This is the cylinder of a hydraulic ram, standing in an oil reservoir of 57 mm bore. 3,000 are needed a year.

Distances run from the floor of the valve block's socket:
- Block: 30 mm seal bore from 0 to 4.7, M33 × 1.5 thread from 8.5 to 23.
- Gland at the far end: inner wall at 166, 30 mm seal bore from 166 back to 160, M33 × 1.5 thread from 155.5 to 143. The gland must tighten on the reservoir, never on the tube.
- A brass guide of 24.95 mm slides inside. At the block end it leaves the tube and re-enters on every lift.

Loads: 21 MPa inside; 13.4 kN of end pull; 3.5 kN sideways from the guide near the gland. Both ends must seal against the reservoir.

Both neighbours offer the same thread and seal bore, so I make the two ends alike. Seamless S355 tube is bored, threaded from each end and honed to 25 mm for the guide.

Each end has a 29.95 mm nose, 10.5 mm long, ahead of 15 mm of thread. A groove 2.1 mm wide with a 27.7 mm floor takes a 1.5 mm O-ring, squeezed 23 % in the 30 mm bore. Behind the ring the nose wall is 2.5 mm and carries the full pressure: 118 MPa of hoop stress at 21 MPa, a third of yield. The end pull adds about 50 MPa at the thread roots.

At 165.5 mm long, the tube stops 0.5 mm short of the gland's wall, so the gland clamps the reservoir first. A 0.5 mm chamfer in each mouth leads the guide back in.

CAD program (build123d, mm):

```python
"""Pressure tube."""

from build123d import *

STROKE = 160
JOINT_X = -57
CAP_X = -259
RUNNING = 0.05
EDGE, LEAD = 0.3, 0.5
SEAL_LEAD, SEAL_LEAD_L = 0.4, 1  # the ramp that a seal passes
DECK_H = 3
DECK_X = JOINT_X + DECK_H
FOOT_DEPTH = 8
SOCKET_DEPTH = 16
TUBE_D = 33
TUBE_BORE = 25
TUBE_PITCH = 1.5
NOSE_D = 30
NOSE_L = 10.5
NOSE_GROOVE_D = 27.7
NOSE_GROOVE_AT = 2
NOSE_GROOVE_W = 2.1
TUBE_X = DECK_X - SOCKET_DEPTH
GUIDE_L = 14
FOOT_X = DECK_X - FOOT_DEPTH - STROKE
GLAND_STOP = FOOT_X - GUIDE_L - CAP_X
TUBE_L = TUBE_X - CAP_X - GLAND_STOP - 0.5  # short of the stop wall, so that the gland clamps the reservoir


def starts(d, z, edge=EDGE, run=None):
    """A diameter that begins at z with a chamfer."""
    return [(d - 2 * edge, z), (d, z + (run or abs(edge)))]


def ends(d, z, edge=EDGE, run=None):
    """A diameter that ends at z with a chamfer; a negative edge opens a bore."""
    return [(d, z - (run or abs(edge))), (d - 2 * edge, z)]


TUBE_END = [*starts(NOSE_D - RUNNING, 0, SEAL_LEAD, SEAL_LEAD_L), (NOSE_D - RUNNING, NOSE_L), (TUBE_D, NOSE_L + TUBE_PITCH)]
TUBE_OUTLINE = TUBE_END + [(d, TUBE_L - z) for d, z in reversed(TUBE_END)]
TUBE_INSIDE = [*starts(TUBE_BORE, 0, -LEAD), *ends(TUBE_BORE, TUBE_L, -LEAD)]


def half_section(outline, bore=None):
    """Half the section of a round piece, to revolve about Z."""
    bore = bore or [(0, outline[0][1]), (0, outline[-1][1])]
    with BuildSketch(Plane.XZ) as half:
        Polygon(*[(d / 2, z) for d, z in outline + bore[::-1]], align=None)
    return half.sketch


def band(inner, outer, length, z=0):
    """Half the section of a plain ring or groove."""
    return half_section([(outer, z), (outer, z + length)], [(inner, z), (inner, z + length)])


with BuildPart() as tube:
    revolve(half_section(TUBE_OUTLINE, TUBE_INSIDE))
    for z in (NOSE_GROOVE_AT, TUBE_L - NOSE_GROOVE_AT - NOSE_GROOVE_W):
        revolve(band(NOSE_GROOVE_D, TUBE_D, NOSE_GROOVE_W, z), mode=Mode.SUBTRACT)

result = tube.part
```
